Inside a shaking toy, this part clamps the upper half of an upright motor and closes a slide switch into its frame. Origin: centre of the module's seam, z up, mm.
- Motor: axis at (-8.4, 0), front face at z 17.6; can 20.1 round, 15.1 over flats facing ±x; front boss 6.1 across, 1.6 high.
- Posts of the housing end at z 4.4, at (-3.7, -17.4) and (-18.5, 14.9). Tapping screws 2 x 6 come from below.
- Switch: 12.7 by 6.9 at (-9.5, 19.7), its back at z 4.4; three terminals 1.2 by 0.4, 4.7 apart along x, point down.
- Room: nothing below z 2.3, where the motor's lower cradle ends, or above z 20, where the spinning hub starts. At (-13.5, -13.4) a pillar of the housing, 4.2 across, comes down beside the motor and meets a boss 6.3 across, which ends at z 2.8. The switch's frame starts at z 8.7 and reaches in to y 15.1.
- Loads: 1.7 N rotating at 75 Hz, with no play allowed; a thumb's 30 N down on the switch.
- 30,000 a year.

The two jobs share one ABS moulding: a sleeve over the motor, standing on a 1.3 mm flange that reaches both posts and the switch.

The sleeve has 1 mm walls and is drafted, so it can't hold the can closely all the way. Four crush ribs near its top bite by 0.1 mm instead. Ribs 1.2 mm across would break through the sleeve's outside by up to 0.13 mm and widen upward, an undercut of about 0.06 mm on which the mould would catch. At 1 mm across, they stay at least 0.07 mm within the sleeve's outside. Its end wall covers the motor's face and has a hole for the boss.

The thumb's 30 N acts about 8.3 mm outside the sleeve, which makes 250 N mm. On the bare shelf, 13.7 by 1.3 mm, that would be 65 MPa, more than ABS bears. Two gussets, 1 mm thick and 4 mm high, bring it down to about 18 MPa at the sleeve. Where they end, the plate sees about 29 MPa.

A slot of 11.2 by 1.6 mm passes the three terminals; the narrow strips beside it are to be tested. The flange's underside lies at z 3.1, clear of the cradle by 0.8 mm and of the pillar's boss by 0.3 mm. The gussets end at z 8.4, 0.3 mm below the switch's frame.

The model, in build123d:

```python
"""Motor cover."""

import math
from build123d import *

LEAD_IN = 0.4
DRAFT = 1  # ribs, bosses and bores
WALL = 1.5
RIB = 1
LOWER_H = 13.2
UPPER_H = 15.2
TURRET_X = -8.4
CEILING = UPPER_H - WALL
FLOOR = WALL - LOWER_H
CLEAR_D = 2.3
SEAT = 1.3  # plastic under a screw's head
MOTOR_D = 20.1
MOTOR_FLATS = 15.1
MOTOR_BOSS_D = 6.1
SHAFT_L = 38
SHAFT_FRONT = 9.4
SHAFT_CLEAR = 0.7  # from its rear end to the floor
MOTOR_FRONT = FLOOR + SHAFT_CLEAR + SHAFT_L - SHAFT_FRONT
CRADLE_PLAY = 0.15
CRUSH, CRUSH_D, CRUSH_ANGLE = 0.1, 1, 55  # four crush ribs in the cradle and four in the cover leave the can no play; the cover's are thin enough to stay within its wall
POST_R, POST_ANGLES, POST_ARM = 18, (-75, 124), 5.6  # the cover hangs from two posts of the upper housing
SWITCH_AT = (-9.5, 19.7)
SWITCH_L, SWITCH_W, SWITCH_H = 12.7, 6.9, 8
SWITCH_PITCH = 4.7
SWITCH_PIN_W = 1.2
SWITCH_PLAY = 0.3
GUSSET_PITCH = 7
GUSSET_H = 4
FLANGE_T = 1
SHELF = CEILING - SWITCH_PLAY - FLANGE_T - SWITCH_H
COVER_FOOT = SHELF - SEAT
UP = (Align.CENTER, Align.CENTER, Align.MIN)
DOWN = (Align.CENTER, Align.CENTER, Align.MAX)


def lean(height, angle=DRAFT):
    return height * math.tan(math.radians(angle))


def round_turret(radius, angle):
    return TURRET_X + radius * math.cos(math.radians(angle)), radius * math.sin(math.radians(angle))


POSTS = [round_turret(POST_R, angle) for angle in POST_ANGLES]


def motor_sleeve(grow, low, high, slope):
    """A drafted body round the motor's axis: the can grown by grow at height low, and by slope degrees more on its way to high."""
    more, height = lean(high - low, slope), high - low
    with BuildPart() as sleeve:
        with Locations((TURRET_X, 0, low)):
            Cone(MOTOR_D / 2 + grow, MOTOR_D / 2 + grow + more, height, align=UP)
        with BuildSketch(Plane.XZ), Locations((TURRET_X, low)):
            flat = MOTOR_FLATS / 2 + grow
            Polygon((-flat, 0), (flat, 0), (flat + more, height), (-flat - more, height), align=None)
        extrude(amount=MOTOR_D, both=True, mode=Mode.INTERSECT)
    return sleeve.part


def rib(place, length, width, tip, root):
    """A drafted rib: length by width at the height tip, growing toward the height root."""
    with BuildPart() as body:
        with BuildSketch(Plane.XY.offset(tip)), Locations(place):
            Rectangle(length, width)
        extrude(amount=root - tip, taper=-DRAFT)
    return body.part


def boss(x, y, diameter, tip, root):
    """A drafted pin: this diameter at the height tip, growing toward the height root."""
    radii = (diameter / 2, diameter / 2 + lean(abs(root - tip)))
    with BuildPart() as body, Locations((x, y, min(tip, root))):
        Cone(*(radii if tip < root else radii[::-1]), abs(root - tip), align=UP)
    return body.part


def crush_ribs(tip, root, bite_at):
    """Four drafted ribs on the can's round sides, each with a pointed end; they bite by CRUSH at the height bite_at."""
    radius = MOTOR_D / 2 - CRUSH + CRUSH_D / 2 + lean(abs(bite_at - tip))
    with BuildPart() as ribs:
        for angle in (CRUSH_ANGLE, 180 - CRUSH_ANGLE, 180 + CRUSH_ANGLE, -CRUSH_ANGLE):
            add(boss(*round_turret(radius, angle), CRUSH_D, tip, root))
            with Locations(Location((*round_turret(radius, angle), tip), (0 if tip > root else 180, 0, 0))):
                Cone(CRUSH_D / 2, CRUSH_D / 8, CRUSH_D * 0.75, align=UP)
    return ribs.part


reach = SWITCH_AT[1] - SWITCH_W / 2 - SWITCH_PLAY
with BuildPart() as cover:
    with BuildSketch(Plane.XY.offset(COVER_FOOT)):
        for post, angle in zip(POSTS, POST_ANGLES):
            SlotCenterPoint(round_turret(POST_R / 2, angle), post, POST_ARM)
        with Locations((SWITCH_AT[0], SWITCH_AT[1] + SWITCH_W / 2)):  # shelf, which shuts the switch into its frame
            Rectangle(SWITCH_L + 1, SWITCH_AT[1], align=(Align.CENTER, Align.MAX))
    extrude(amount=SEAT)
    for side in (-1, 1):  # gussets, for a thumb's 30 N on the knob
        add(rib(Pos(SWITCH_AT[0] + side * GUSSET_PITCH / 2, reach - MOTOR_D / 4), RIB, MOTOR_D / 2, SHELF + GUSSET_H, SHELF))
    add(motor_sleeve(CRADLE_PLAY + 0.2 + RIB, COVER_FOOT, MOTOR_FRONT + RIB, -DRAFT))
    add(motor_sleeve(CRADLE_PLAY + 0.2, COVER_FOOT, MOTOR_FRONT, -DRAFT), mode=Mode.SUBTRACT)
    add(motor_sleeve(CRADLE_PLAY + 0.1 + LEAD_IN, COVER_FOOT, COVER_FOOT + 1, -30), mode=Mode.SUBTRACT)  # lead-in
    add(crush_ribs(MOTOR_FRONT - 4, MOTOR_FRONT + RIB / 2, MOTOR_FRONT - 2))
    with Locations((*SWITCH_AT, SHELF)):
        Box(2 * SWITCH_PITCH + SWITCH_PIN_W + 0.6, 1.6, SEAT, align=DOWN, mode=Mode.SUBTRACT)
    with Locations(Location((TURRET_X, 0, MOTOR_FRONT), (180, 0, 0))):  # passes the motor's boss
        CounterSinkHole(MOTOR_BOSS_D / 2 + CRADLE_PLAY, MOTOR_BOSS_D / 2 + LEAD_IN, RIB, 90)
    with Locations(*[(x, y, SHELF) for x, y in POSTS]):
        Hole(CLEAR_D / 2, SEAT)

result = cover.part
```
